Eight places on each drone need the same grip on a 30 x 0.8 mm aluminium rail: four at the spars, four at the legs. The half that carries the spar or leg is already drawn. Design the loose half that closes round the tube; at eight per aircraft that makes 800 a year.

Datum is the rail's axis. The other half is 28 mm long and reaches 25 mm to each side. It has M3 threads at ±19.5 mm across and ±9 mm along the rail, and its flat lies 0.5 mm from the axis. The screws are M3 x 16 cap heads, tightened to 0.5 N m, and should use all of the 6.5 mm of thread there.

The worst clamp must hold 16 N m of twist by friction alone. Drawn tube varies by 0.1 mm either way, and the grip must not depend on it.

Friction does the holding, so every newton from the screws must reach the tube. The cap's flat stops 0.5 mm short of the axis like its partner's. The ears stay 1 mm apart and do not meet on a thin tube.

Each M3 pulls about 0.83 kN. Four of them hold 20 N m at a friction of 0.2, against the 16 asked. Half that pull runs through each side of the arch, 2.5 mm thick and 28 mm long, at some 24 MPa in plain tension. The screws' offset adds bending, so tightening is to be tested. The material is 6061.

The profile is constant along the rail, so the cap is milled on end in one go, bore and outline together. The screw heads sit 9 mm from the axis, which brings the tips of 16 mm screws level with the far side of the other half's ears. A 3.2 mm radius joins ear and arch. The cap is symmetrical and cannot go on the wrong way round.

CAD program (CadQuery, mm):

```python
"""Clamp cap."""

import cadquery as cq

SIDES = (-1, 1)
CORNERS = [(sx, sy) for sy in SIDES for sx in SIDES]
M3_CLEAR = 3.4
TUBE_D = 30
SADDLE_L = 28
SADDLE_BACK = 18
CAP_EAR = 9
CAP_WALL = 2.5
SPLIT = 0.5
EAR_X, CLAMP_SCREW_X, CLAMP_SCREW_EDGE = 25, 19.5, 5


def clamp_screws(length):
    return [(sx * CLAMP_SCREW_X, sy * (length / 2 - CLAMP_SCREW_EDGE)) for sx, sy in CORNERS]


length = SADDLE_L

# Ring and ears, with the corners between them rounded underneath
body = (
    cq.Workplane("XZ")
    .circle(TUBE_D / 2 + CAP_WALL)
    .extrude(length / 2, both=True)
    .union(cq.Workplane("XY").box(2 * EAR_X, length, 2 * CAP_EAR))
)
body = (
    body.edges("|Y")
    .edges(cq.selectors.BoxSelector((-CLAMP_SCREW_X, -1, -CAP_EAR - 1), (CLAMP_SCREW_X, 1, -CAP_EAR + 1)))
    .fillet(3.2)
)

# Tube seat, and everything above the split
tube = cq.Workplane("XZ").circle(TUBE_D / 2).extrude(length, both=True)
above = cq.Workplane("XY").box(3 * EAR_X, 2 * length, TUBE_D).translate((0, 0, TUBE_D / 2 - SPLIT))

screws = (
    cq.Workplane("XY")
    .pushPoints(clamp_screws(length))
    .circle(M3_CLEAR / 2)
    .extrude(-SADDLE_BACK)
)

result = body.cut(tube).cut(above).cut(screws)
```
